- Fastens one foot of a pool robot's handle frame to its cover, and closes the hole neatly.
- Datum: the screw's axis, at the upper face of the frame's clamped floor; up positive.
- Frame floor from −2.5 to 0, cover from −5 to −2.5. A 3.5 mm thread-forming screw comes up from inside, its head at −5 and its point at 8.
- Above the floor: a well 9 across. At the surface, 11.5 up, a round recess 19.6 across and 1.35 deep, sloping 27°.
- Lifting the full robot pulls 52 N on this foot.
- Nobody can hold it with a tool while the screw is driven.
- Sun, chlorine, bare hands. 80,000 a year.

The cap is a nut and a cover in one: a stem in the well, with a disc on top. The disc, 19 mm across, lies in the sloping recess while the screw's axis is upright. It can't turn while it is seated there, so no tool has to grip it. But the driver pushes it up, and so does the slope when the screw tries to turn it. So the screw is driven with the cover upside down and the disc on a padded post, cut to the same slope. The cover is pressed down on it by hand, which keeps the cap in its recess until the screw is tight.

The stem is 8.7 mm across at its foot and stands on the frame's floor. The disc is 1.1 mm thick in a recess of 1.35 mm, so the stem lands first and all the clamping goes through it, not through the thin disc. The pilot hole, about 2.8 mm, is 9 mm deep. The screw goes 8 mm in, about 5 mm of that with full thread. Pulled with 52 N, the plastic round the thread sees 52 / (π × 3.5 × 5) = 0.9 MPa.

ASA keeps its colour in the sun and is moulded, like the frame around it. Above the thread the hole widens to 5 mm and shows as a small hollow. The mould parts along the disc's slanted underside.

CAD program (build123d, mm):

```python
"""Foot cap. Its stem is the nut of a screw from inside the cover; its slope keeps it from turning.
z is up from the pool's floor: the brief's datum, where the stem stands, is at z = 125.5. The slope falls toward +x."""

from math import acos, cos, degrees, hypot, radians, sin, tan
from build123d import *

SKIN = 2.5  # dome, handle frame and small mouldings
TOP_ARC = [(100, 162.5), (170, 143), (220, 114)]  # radius and height of the cover's top
FOOT_SCREW, FOOT_SEAT_Z = (160, 91.5), 123
FOOT_PROUD = 0.7
CAP_D, CAP_STEM, CAP_T = 19, 9, 1.1
BIG = dict(d=3.5, pilot=2.8, boss=7, clear=3.9)


def post(at, d, root, tip, draft=0.6):
    """A boss or core pin along z, d across at its tip."""
    plane = Plane((*at, root), z_dir=(0, 0, tip - root))
    if not draft:
        return Solid.make_cylinder(d / 2, abs(tip - root), plane)
    return Solid.make_cone(d / 2 + tan(radians(draft)) * abs(tip - root), d / 2, abs(tip - root), plane)


def pilot(at, screw, mouth, depth):
    """The cored hole for a thread-forming screw."""
    return post(at, screw["pilot"] - 0.01 * min(abs(depth), 10), mouth, mouth + depth)


def solid(builder):
    """The one solid that a builder has made."""
    (body,) = builder.part.solids()
    return body


def cover_height(r):
    """Height and slope of the cover's top at that radius."""
    arc = Edge.make_three_point_arc(*TOP_ARC)
    centre, radius = arc.arc_center, arc.radius
    lean = acos((r - centre.X) / radius)
    return centre.Y + radius * sin(lean), 90 - degrees(lean)


CAP_Z, CAP_SLOPE = cover_height(hypot(*FOOT_SCREW))
CAP_PLANE = Plane((0, 0, CAP_Z + FOOT_PROUD + 0.1), z_dir=(sin(radians(CAP_SLOPE)), 0, cos(radians(CAP_SLOPE))))


def cap_disc(d, top, deep=CAP_T):
    """A disc that lies in the slope of a foot, with an upright edge."""
    with BuildPart() as disc:
        add(post((0, 0), d, CAP_Z - 10, CAP_Z + 15, 0))
        split(bisect_by=CAP_PLANE.offset(top), keep=Keep.BOTTOM)
        split(bisect_by=CAP_PLANE.offset(-deep), keep=Keep.TOP)
    return solid(disc)


STEM_Z = FOOT_SEAT_Z + SKIN, FOOT_SEAT_Z + SKIN + 9  # ends of the cap's thread

with BuildPart() as stem:
    add(post((0, 0), CAP_STEM - 0.3, 150, STEM_Z[0]))
    split(bisect_by=CAP_PLANE.offset(-0.5), keep=Keep.BOTTOM)
with BuildPart() as cap:
    add([cap_disc(CAP_D, 0), stem.part])
    add([pilot((0, 0), BIG, STEM_Z[0], STEM_Z[1] - STEM_Z[0]), post((0, 0), 5, 150, STEM_Z[1])], mode=Mode.SUBTRACT)
    add(post((-CAP_D / 2 - 0.8, 0), 4, 150, FOOT_SEAT_Z, 0), mode=Mode.SUBTRACT)  # nick in its edge

result = solid(cap)
```
